- Holds a servo motor beside a belt-driven robot axis and lets the fitter set the belt's tension. One design must serve three drives.
- Datum: motor axis, in the plane of the motor's flange.
- Motor: 40 mm square, up to 0.55 kg, pilot 30 mm across and 2.5 mm high, two M3 threads at (16.3, 16.3) and (-16.3, -16.3).
- Frame: two M4 threads at (31.5, 0) and (31.5, 16).
- The belt runs toward +y on two drives, and 47 degrees from +y toward +x on the third. It needs 2 mm of adjustment along its run.
- Tension 20 N in each run, up to 20 mm in front of the flange, set with a spring gauge.
- Room: a cover passes 28.8 mm from the motor axis on the sides away from the frame screws. Toward them there are 42 mm in x and 31 mm in +y. Below them stands a post that holds the cover, 6.4 mm across: at (26, -13) on the slanted drive and at (37, -13) on one of the others.
- 1200 a year.

Belt pull is the main load: 40 N at 20 mm gives 0.8 Nm, which twists the neck between motor and frame screws. With 30.5 x 3.04 mm of steel the stress there is about 9 MPa and the twist about 0.4 mrad. Aluminium of the same thickness would twist three times as far.

The plate is laser cut from DC01, tumbled and zinc plated. At 3.04 mm it is also thicker than the motor's 2.5 mm pilot, which sits in a 30.2 mm hole.

The frame screws pass through slots 4.5 mm wide with 3 mm between end centres, along y. On the slanted belt that still gives 3 × cos 47° = 2 mm. The gauge hooks into a 3.4 mm hole at (14.5, -15) and pulls the plate toward -y, along the slots. The motor's flange closes this hole from behind, so the hook needs a tip that is bent square and at most 3 mm long.

The cover decides the corners. A square corner at (-20.5, 23.5) would lie 31 mm from the axis, so it has a 9 mm radius. The two lower ones have 4 mm.

CAD program (build123d, mm):

```python
"""Motor plate."""

from math import acos, atan2, cos, degrees, hypot, radians, sin, tan
from build123d import *

def polar(radius, angle, centre=(0, 0)):
    return centre[0] + radius * cos(radians(angle)), centre[1] + radius * sin(radians(angle))


def circle_of(diameter, count, start=0, centre=(0, 0)):
    return [polar(diameter / 2, start + k * 360 / count, centre) for k in range(count)]


CLEAR = {3: 3.4, 4: 4.5, 5: 5.5}
MOTOR = 40
MOTOR_PILOT = 30
MOTOR_HOLES, PLATE_T, PLATE_SLOTS, PLATE_HOOK = circle_of(46, 2, 45), 3.04, [(31.5, 0), (31.5, 16)], (14.5, -15)


def band(circles, inset=0):
    """A face inside a taut band round circles (x, y, r), listed anticlockwise; a negative r is a hollow corner."""
    circles = [(x, y, r - inset) for x, y, r in circles]
    ways = [degrees(atan2(b[1] - a[1], b[0] - a[0]) - acos((a[2] - b[2]) / hypot(b[0] - a[0], b[1] - a[1]))) for a, b in zip(circles, circles[1:] + circles[:1])]
    edges = []
    for k, (x, y, r) in enumerate(circles):
        come, go, after = ways[k - 1], ways[k], circles[(k + 1) % len(circles)]
        turn = (go - come) % 360 if r > 0 else -((come - go) % 360)
        edges.append(Edge.make_three_point_arc(*(polar(r, come + turn * f, (x, y)) for f in (0, 0.5, 1))))
        edges.append(Edge.make_line(polar(r, go, (x, y)), polar(after[2], go, after[:2])))
    return Face(Wire(edges))


def shape(corners):
    """A face through corners (x, y) or (x, y, radius)."""
    runs = []
    for k, corner in enumerate(corners):
        here, before, after = (Vector(*c[:2]) for c in (corner, corners[k - 1], corners[(k + 1) % len(corners)]))
        a, b, r = (before - here).normalized(), (after - here).normalized(), sum(corner[2:])
        half = radians(a.get_angle(b)) / 2
        runs.append([here + a * r / tan(half), here + (a + b).normalized() * (r / sin(half) - r), here + b * r / tan(half)] if r else [here])
    edges = []
    for run, after in zip(runs, runs[1:] + runs[:1]):
        if len(run) > 1:
            edges.append(Edge.make_three_point_arc(*run))
        edges.append(Edge.make_line(run[-1], after[0]))
    face = Face(Wire(edges))
    return face if face.normal_at().Z > 0 else -face


def upright(face, z0, z1, mode=Mode.ADD):
    """Extrudes a plan (x, y) from z0 to z1."""
    extrude(Plane.XY.offset(z0) * face, amount=z1 - z0, dir=(0, 0, 1), mode=mode)


def turned(profile, place=Location(), mode=Mode.ADD):
    """Revolves a half section (radius, z) about the z axis of a place."""
    add(Solid.revolve(Plane.XZ * shape(profile), 360, Axis.Z).moved(place), mode=mode)


def facing(origin, way):
    """A place whose z points that way."""
    return Plane(origin, x_dir=(0, 1, 0) if abs(Vector(way).normalized().X) > 0.99 else Vector(1, 0, 0) - Vector(way).normalized() * Vector(way).normalized().X, z_dir=way).location


def on_top(points, z, way=1):
    return [facing((x, y, z), (0, 0, way)) for x, y in points]


def holes(places, diameter, depth):
    for place in places:
        turned([(0, 0), (0, -depth), (diameter / 2, -depth), (diameter / 2, 0)], place, Mode.SUBTRACT)


def slots(points, length, width, depth):
    """Slots along y, through a plate."""
    for x, y in points:
        upright(band([(x, y - length / 2, width / 2), (x, y + length / 2, width / 2)]), 0, depth, Mode.SUBTRACT)


(x, low), (_, high) = PLATE_SLOTS
half = MOTOR / 2 + 0.5
with BuildPart() as part:
    upright(shape([(-half, -half, 4), (half, -half, 4), (half, low - 7, 2), (x + 6, low - 7, 3), (x + 6, high + 7.5, 3), (-half, high + 7.5, 9)]), 0, PLATE_T)
    holes(on_top([(0, 0)], PLATE_T), MOTOR_PILOT + 0.2, PLATE_T)
    holes(on_top(MOTOR_HOLES + [PLATE_HOOK], PLATE_T), CLEAR[3], PLATE_T)
    slots(PLATE_SLOTS, 3, CLEAR[4], PLATE_T)

result = part.part
```
